A drone's flight controller, 73 × 48 mm and 87 g, needs a flat seat over the open well in the middle of the fuselage. Measured from the well's centre, four M3 threaded inserts lie at (±66, ±38) mm, flush with the fuselage's top. Three 2 mm signal leads rise past each end of the controller, at x = ±50 and y = 0 and ±17. Other leads come up through the well from 50 mm fore and aft of the centre, and must stay free. High-current connectors lie below, so a loose lead must not find a live surface. The seat sees motor vibration inside a closed, dry bay; 1,000 are needed a year.

The seat must be flat, light and insulating, so I cut it from 2 mm phenolic laminate. It has no bends or threads, and a router cuts the outline and all openings in one clamping without a die. A laser would char the resin, and a charred edge can conduct.

The plate is 146 × 90 mm. That reaches the four inserts with 7 mm from each hole's centre to the edges, and stops 45 mm from the centre, short of the leads that rise fore and aft. The holes are 3.4 mm for M3 screws.

Two slots, 16 × 44 mm and centred at x = ±54, let the signal leads up beside the controller's ends. They run from x = 46 to 62, so the leads at 50 pass without touching, and 9.5 mm of plate remains between each slot and the controller. The middle stays whole for the controller's adhesive pad. Corners are rounded to 6 mm.

The part in CadQuery (millimetres):

```python
"""Controller plate."""

import cadquery as cq

WELL_SCREW = (66, 38)
FC_PLATE, FC_PLATE_T = (146, 90), 2


def corners(point):
    return [(a * point[0], b * point[1]) for a in (1, -1) for b in (1, -1)]


plate = (
    cq.Workplane("XY")
    .rect(*FC_PLATE)
    .extrude(FC_PLATE_T)
    .edges("|Z")
    .fillet(6)
    .faces(">Z")
    .workplane(origin=(0, 0, 0))
    .pushPoints(corners(WELL_SCREW))
    .hole(2 * 1.7)
    .faces(">Z")
    .workplane(origin=(0, 0, 0))
    .pushPoints([(-54, 0), (54, 0)])
    .slot2D(44, 16, 90)  # the signal leads come up here
    .cutThruAll()
)

result = plate
```
